A palm-sized quadcopter needs a glossy roof that covers its battery and holds two 3 mm lamps. Datum: the floor midway between the motors, x sideways, y aft, z up, in mm. The roof rests on posts at (±19.2, 27.8, 38.3) with 1.1 mm pilot holes, and in 3.7 mm recesses at (±7.3, -33.2, 30.1) with 1.7 mm holes through from below. The lamps look forward at x ±12.3, z 33.9. A hatch fills the middle from y -29 aft, 13 to 15 mm wide; its 1.8 mm pins (x ±6.4 to ±8.3, y -24.4, z 39.2) lie in cradles that are open above and must be closed. The 16 g battery, 25 mm wide, may be up to z 39 high and can strike upward at 2.4 m/s. Frame walls end at z 38.8. The nose, a separate piece below the roof's front, ends close behind the roof's lower edge, at z 30.3 in the middle and 27.8 at the sides, and reaches forward to y -42.5. Propellers sweep above z 43 within 31 mm of (±44.5, ±46). 100,000 a year.

Gloss, thin walls and many inner features at this volume point to injection-moulded ABS with a 1.1 mm skin. The roof is slotted for the hatch and forks at the tail, ending in an ear on each post. The ears sink the screw heads in 3 mm wells. At the front, two bosses reach down into the recesses and take screws from below, so no heads show there.

Small keepers end at z 40.2, 0.1 mm above the hatch's pins, so fitting the roof also locks the hinge. Two ribs at x ±10.6 come down to z 39 and catch the battery if it jumps; their rear ends slope up so that a pack sliding in doesn't butt against them. The lower edge lies at z 39.4 along the sides, 0.6 mm above the frame.

The lamps sit in triangular recesses with 3.1 mm holes. Both recesses face forward, so one slide forms them. Everything else draws up and down.

The part in FreeCAD (millimetres):

```python
"""Canopy."""

import math
import FreeCAD as App
import Part
from FreeCAD import Vector

DRAFT = 0.6
SKIN = 1.1  # wall of the canopy
NOSE_SCREW_L = 7
PILOT_D = 1.1
CLEAR_D = 1.7
BOSS_D = 3.2
WELL_FLOOR = 1
MOTOR_Y = 46
BODY_FRONT = -30.4
POST = (19.2, 27.8)
POST_TOP = 38.3
DECK_TOP = 30.5
NOSE_SCREW = (7.3, -33.2)
SPIGOT_Z = DECK_TOP - 0.4
BAY_TOP = DECK_TOP + 8.5
CROWN_ROWS = [  # y; height of the crown; x and z of the slot's edge; x and z of the ridge; z of the flank; z of the shoulder
    (-46, 34.5, 5.8, 34, 8.3, 33.8, 33.2, 32), (-41, 36.9, 6.1, 36.2, 8.4, 36.2, 35.9, 35.2), (-36, 38.9, 6.4, 38.4, 8.5, 39, 39.2, 38.7),
    (-29, 41.2, 6.6, 40.6, 8.6, 42.5, 42.5, 41.6), (-21, 43.5, 6.8, 42.4, 8.7, 44.7, 44.3, 42.7), (-11, 44.9, 6.9, 43.1, 8.9, 45.6, 44.8, 42.7),
    (0, 45, 7, 42.6, 9.1, 45.4, 44.3, 42), (10, 43.8, 7.1, 41.5, 9.5, 44.6, 43.4, 41.3), (21, 42, 7.5, 41, 10.3, 43.4, 42.3, 40.8),
    (32, 41, 8, 40.6, 11.2, 42, 41.4, 40.4)]
FLANK_X, SHOULDER_X, SKIRT_Z = 14, 18.3, 39.4
RIDGE_BLEND, SHOULDER_BLEND = 1, 0.7
LIP_TIP, TOOTH, CHEEK_KINK, BROW_END = (0, -44.1, 30.5), (14.9, -41, 25.2), (14.8, -40.6, 31.5), (17.3, -35.9, 38.9)
BROW_BEND, BRIDGE = (6.3, -42.2, 35.7), [(0, -43.95, 33), (0, -43.2, 35.8), (4.5, -42.95, 33.4)]
CHEEK_Z, CHEEK_END = 26.8, BODY_FRONT - 0.2
PRONG_END = [(7, 21), (16.6, 30.6)]
SLOT_ROWS = [(6.7, -28.4), (6.7, -22), (7.1, -11), (7.2, 12), (7.7, 22)]  # half width, y
SLOT_PEAK = -29.3
EAR_D, EAR_H, EAR_WELL_D = 5.1, 2.7, 3
EAR_WEB, EAR_WEB_H = [(17.3, 23.6), (18.2, 23.6), (20, 25.5), (19, 30.1), (17.3, 29.9)], 1.3
ROOF_RIB_X, ROOF_RIB_T, ROOF_RIB_Y = 10.6, 1, (-20, 24)  # ribs that keep the battery down
LAMP_RECESS, LAMP_DEPTH = [(7, 33.9), (13.9, 31.2), (16.1, 38)], 1
LED_X, LED_Z, LED_SEAT, LED_D = 12.3, 33.9, -36.4, 3
HINGE_Y = -24.4
HINGE_Z = 39.2
PIN_D = 1.8
PIN_L = 1.9
PIN_PLAY = 0.1
HATCH_GAP = 0.3
CHEEK_X = SLOT_ROWS[0][0] - HATCH_GAP


def lean(height, draft=DRAFT):
    """How far a drafted wall leans over that height."""
    return abs(height) * math.tan(math.radians(draft))


def whole(half):
    """An outline's half at +x, completed by its mirror image."""
    return [*half, *[(-x, y) for x, y in reversed(half) if x]]


def oblong(x0, x1, y0, y1):
    return [(x0, y0), (x1, y0), (x1, y1), (x0, y1)]


def grown(outline, by):
    """The outline with each side moved outward."""
    turn = math.copysign(1, sum(a[0] * b[1] - b[0] * a[1] for a, b in zip(outline, [*outline[1:], outline[0]])))
    corners = []
    for before, at, after in zip([outline[-1], *outline], outline, [*outline[1:], outline[0]]):
        m, n = ((Vector(*b) - Vector(*a)).normalize().cross(Vector(0, 0, turn)) for a, b in ((before, at), (at, after)))
        corner = Vector(*at) + (m + n) * (by / (1 + m.dot(n)))
        corners.append((corner.x, corner.y))
    return corners


def flat_face(corners):
    points = [Vector(*c) for c in corners]
    return Part.Face(Part.makePolygon([*points, points[0]]))


def faceted(low, high):
    """A solid with flat faces between two rings of corners."""
    faces = [flat_face(low), flat_face(high)]
    faces += [flat_face([low[k - 1], low[k], high[k], high[k - 1]]) for k in range(len(low))]
    return Part.Solid(Part.Shell(faces))


def level(outline, z):
    return [(x, y, z) for x, y in outline]


def drafted(outline, z0, z1, draft=DRAFT):
    """The outline at z0, drawn to z1 and narrowing on the way."""
    return faceted(level(outline, z0), level(grown(outline, -lean(z1 - z0, draft)), z1))


def along_y(outline, y0, y1):
    """An outline in x and z, drawn along y."""
    return flat_face([(x, y0, z) for x, z in outline]).extrude(Vector(0, y1 - y0, 0))


def along_x(outline, x0, x1):
    """An outline in y and z, drawn along x."""
    return flat_face([(x0, y, z) for y, z in outline]).extrude(Vector(x1 - x0, 0, 0))


def block(x0, x1, y0, y1, z0, z1):
    return Part.makeBox(x1 - x0, y1 - y0, z1 - z0, Vector(x0, y0, z0))


def peg(at, d, z0, z1, draft=DRAFT):
    """A round boss, or the pin for a hole: d across at z0, narrowing toward z1."""
    base, way = Vector(*at, z0), Vector(0, 0, math.copysign(1, z1 - z0))
    if draft:
        return Part.makeCone(d / 2, d / 2 - lean(z1 - z0, draft), abs(z1 - z0), base, way)
    return Part.makeCylinder(d / 2, abs(z1 - z0), base, way)


def pilot(at, z, depth):
    """A tapping screw's pilot hole with its lead-in; a negative depth goes down."""
    r, lead = PILOT_D / 2, 0.3
    base, way = Vector(*at, z), Vector(0, 0, math.copysign(1, depth))
    return Part.makeCone(r + 0.2, r, lead, base, way).fuse(Part.makeCylinder(r, abs(depth) - lead, base + way * lead, way))


def pair(*shapes):
    """The shapes at +x and their mirror images."""
    return [*shapes, *(shape.mirror(Vector(0, 0, 0), Vector(1, 0, 0)) for shape in shapes)]


def blended(corners, blends):
    """A closed outline whose corners are blended over those lengths."""
    corners, edges, ends = [Vector(*c) for c in corners], [], []
    for before, at, after, blend in zip([corners[-1], *corners], corners, [*corners[1:], corners[0]], blends):
        ends.append((at + (before - at).normalize() * blend, at, at + (after - at).normalize() * blend))
    for (start, at, end), (following, _, _), blend in zip(ends, [*ends[1:], ends[0]], blends):
        if blend:
            curve = Part.BezierCurve()
            curve.setPoles([start, at, end])
            edges.append(curve.toShape())
        edges.append(Part.LineSegment(end, following).toShape())
    return Part.Wire(edges)


def crown_section(row, inset):
    y, crown, edge_x, edge_z, ridge_x, ridge_z, flank_z, shoulder_z = row
    low = TOOTH[2] - 3
    half = [(0, crown), (edge_x, edge_z), (ridge_x, ridge_z), (FLANK_X, flank_z), (SHOULDER_X, shoulder_z), (SHOULDER_X + lean(shoulder_z - low, 1), low)]
    tight = 1 - inset / SKIN / 2
    blends = [0, 0, RIDGE_BLEND * tight, 2.6, SHOULDER_BLEND * tight, 0]
    return blended([(x, y, z) for x, z in grown(whole(half), -inset)], [*blends, *blends[:0:-1]])


def facet(a, b, c, inset=0):
    """A point on a facet of the canopy's face, and the facet's outward normal."""
    a, b, c = Vector(a), Vector(b), Vector(c)
    normal = (b - a).cross(c - a).normalize()
    normal = normal * math.copysign(1, normal.x - normal.y)
    return a - normal * inset, normal


def lamp_facet(inset=0):
    return facet(CHEEK_KINK, BROW_END, BROW_BEND, inset)


def face_facets(inset):
    cheek_end = Vector(SHOULDER_X + 0.1, BODY_FRONT - 1, BROW_END[2])
    return [facet(LIP_TIP, TOOTH, CHEEK_KINK, inset), lamp_facet(inset), facet(TOOTH, CHEEK_KINK, BROW_END, inset), facet(*BRIDGE, inset),
            facet(BROW_END, cheek_end, cheek_end + Vector(lean(10, 1), 0, -10), inset)]


def behind(plane):
    """The room behind a facet, as a wide disc."""
    point, normal = plane
    return Part.makeCylinder(150, 100, point, normal * -1)


def canopy_body(inset=0):
    """The canopy as a solid, or the room that lies inset inside it."""
    body = Part.makeLoft([crown_section(row, inset) for row in CROWN_ROWS], True, False, False, 8)
    for plane in face_facets(inset):
        for half_space in pair(behind(plane)):
            body = body.common(half_space).Solids[0]
    (x0, y0), (x1, y1) = PRONG_END
    notch = whole([(x0, y0), (x1, y1), (x1 + 6, y1 - 4), (x1 + 6, y1 + 9)])
    return body.cut(drafted(grown(notch, inset + lean(10, 2)), SKIRT_Z + 10, TOOTH[2] - 5, 2)).Solids[0]


def under_canopy():
    """What lies under the canopy's lower edge."""
    far = 2 * MOTOR_Y
    cheeks = along_x([(TOOTH[1] - 5, 0), (TOOTH[1] - 5, TOOTH[2]), (TOOTH[1], TOOTH[2]), (TOOTH[1] + 3, CHEEK_Z), (CHEEK_END - lean(SKIRT_Z - CHEEK_Z, 3), CHEEK_Z),
                      (CHEEK_END, SKIRT_Z), (far, SKIRT_Z), (far, 0)], -far, far)
    lip = along_y(whole([(0, LIP_TIP[2]), (TOOTH[0], TOOTH[2]), (TOOTH[0], 0)]), -far, TOOTH[1] + 3)
    return [cheeks, lip]


def lamp_recess(reach=3):
    """A lamp's recess and hole, as the slide forms them."""
    outline = blended([(x, LIP_TIP[1] - reach, z) for x, z in LAMP_RECESS], (0.8, 0.6, 0.8))
    recess = Part.Face(outline).extrude(Vector(0, reach + 10, 0)).cut(behind(lamp_facet(LAMP_DEPTH)))
    hole = Part.makeCylinder((LED_D + 0.1) / 2, LED_SEAT - LIP_TIP[1] + reach, Vector(LED_X, LED_SEAT, LED_Z), Vector(0, -1, 0))
    return recess.fuse(hole)


def slot_plan():
    return whole([(0, SLOT_PEAK), *SLOT_ROWS, (SLOT_ROWS[-1][0], PRONG_END[1][1])])


def ear_well():
    return peg(POST, EAR_WELL_D, POST_TOP + WELL_FLOOR, POST_TOP + 6, 0)


def make_canopy():
    roof = CROWN_ROWS[5][5] + 2
    # what stands inside the shell
    lamp_back = behind(lamp_facet(LAMP_DEPTH + SKIN))
    fittings = drafted(oblong(LAMP_RECESS[0][0] - SKIN, SHOULDER_X + 1, LIP_TIP[1], LED_SEAT), roof, LAMP_RECESS[1][1] - SKIN).cut(lamp_back)
    fittings = fittings.multiFuse([
        drafted(grown(oblong(LED_X - 2.6, LED_X + 2.6, LIP_TIP[1], LED_SEAT), lean(roof - LED_Z)), roof, LED_Z - 2.6),
        drafted(oblong(LED_X + 2.1, SHOULDER_X + 1, LIP_TIP[1], LED_SEAT + 3), roof, LED_Z + 1.5).cut(lamp_back),
        peg(NOSE_SCREW, BOSS_D + 0.3, roof, SPIGOT_Z)]).removeSplitter()

    canopy = canopy_body().cut(canopy_body(SKIN).cut(pair(*fittings.Solids)))
    canopy = canopy.cut(under_canopy())
    canopy = canopy.cut(drafted(slot_plan(), SKIRT_Z - 2, roof, 0))
    # keepers over the hatch's pins, and the ribs over the battery
    keeper = block(SLOT_ROWS[0][0] + 0.1, CHEEK_X + PIN_L, HINGE_Y - PIN_D / 2 - 0.3, HINGE_Y + PIN_D / 2 + 0.3, HINGE_Z + PIN_D / 2 + PIN_PLAY, roof)
    rib = drafted(grown(oblong(ROOF_RIB_X - ROOF_RIB_T / 2, ROOF_RIB_X + ROOF_RIB_T / 2, *ROOF_RIB_Y), lean(2)), roof, BAY_TOP)
    rib = rib.cut(along_x([(ROOF_RIB_Y[1] - 3, BAY_TOP), (ROOF_RIB_Y[1] + 1, BAY_TOP), (ROOF_RIB_Y[1] + 1, SKIRT_Z + 0.6)], 0, SHOULDER_X))
    mid_skin = canopy_body(SKIN / 2)
    canopy = canopy.multiFuse(pair(keeper.common(mid_skin), rib.common(mid_skin)))
    canopy = canopy.multiFuse(pair(peg(POST, EAR_D, POST_TOP, POST_TOP + EAR_H, 2), drafted(EAR_WEB, SKIRT_Z, SKIRT_Z + EAR_WEB_H, 3)))
    canopy = canopy.cut(pair(ear_well(), peg(POST, CLEAR_D, POST_TOP, POST_TOP + EAR_H, 0), pilot(NOSE_SCREW, SPIGOT_Z, NOSE_SCREW_L), lamp_recess()))
    return canopy.removeSplitter()


result = make_canopy()
Part.show(result)
```
